- Keeps a pressed guide bushing from creeping backward out of its seat as a lift shaft slides to and fro. The load is small.
- Positions are radii from the shaft's centre line.
- Neck: a radial M8 x 1 thread runs from a seat at 25.5 mm into a bore of 15.5 mm radius. The seat lies in an 11 mm counterbore; the neck's outside is at 28 mm, and nothing may rise above that height.
- Bushing: its rim, 15 mm in radius, lies 4.5 mm ahead of the thread's axis.
- Shaft: 19.95 mm across, ground, must never be touched.
- Removable from outside with a hand tool.
- 300 needed a year.

A screw whose tip stands in the bushing's way is enough here. It is turned and threaded on the bar from phosphor bronze, a metal kinder than steel to the ground shaft if a burr ever comes loose.

The head fixes the depth. It seats at 25.5 mm, is 2.5 mm thick and so ends at the allowed 28 mm, and its 10.5 mm diameter fits the counterbore. From the seat the screw reaches 14 mm inward, to a radius of 11.5 mm. That overlaps the rim by 3.5 mm and stays 1.5 mm off the shaft.

The last part is a plain 6 mm tip, 1.5 mm behind the rim. The end of the thread is nearer, 0.5 mm, so the bushing can hardly move before it is caught. A 1.6 mm relief under the head lets it seat squarely, and a slot 1.5 mm wide and deep takes a screwdriver.

CAD program (OpenSCAD, mm):

```openscad
// Bushing stop. z = 0 is the head's seat, 25.5 mm from the shaft's centre line, and z points outward, away from the shaft.

$fn = 96;

eps = 0.01;

EDGE = 0.3;
PIN_BORE = 11;
PIN_HEAD_D = 10.5;
PIN_HEAD_T = 2.5;
PIN_SLOT_W = 1.5;
PIN_SLOT_DEPTH = 1.5;
PIN_THREAD = 8;
PIN_THREAD_LEN = 11.5;
PIN_TIP_D = 6;
PIN_LEN = 14;
PIN_RELIEF = [6.5, -1.6];  // diameter, start; it ends at the head's seat
PIN_OUTSIDE = [
    [PIN_TIP_D / 2 - EDGE, -PIN_LEN],
    [PIN_TIP_D / 2, -PIN_LEN + EDGE],
    [PIN_TIP_D / 2, -PIN_THREAD_LEN - 1],
    [PIN_THREAD / 2, -PIN_THREAD_LEN],
    [PIN_THREAD / 2, PIN_RELIEF[1]],
    [PIN_RELIEF[0] / 2, PIN_RELIEF[1]],
    [PIN_RELIEF[0] / 2, 0],
    [PIN_HEAD_D / 2 - EDGE, 0],
    [PIN_HEAD_D / 2, EDGE],
    [PIN_HEAD_D / 2, PIN_HEAD_T - EDGE],
    [PIN_HEAD_D / 2 - EDGE, PIN_HEAD_T]
];


// The half section of a turned piece, closed along its axis.
module half_section(outside) {
    last = len(outside) - 1;
    polygon(concat(outside, [[0, outside[last][1]], [0, outside[0][1]]]));
}


module pin() {
    difference() {
        rotate_extrude()
            half_section(PIN_OUTSIDE);
        translate([-PIN_BORE / 2, -PIN_SLOT_W / 2, PIN_HEAD_T - PIN_SLOT_DEPTH])
            cube([PIN_BORE, PIN_SLOT_W, PIN_SLOT_DEPTH + eps]);
    }
}

pin();
```
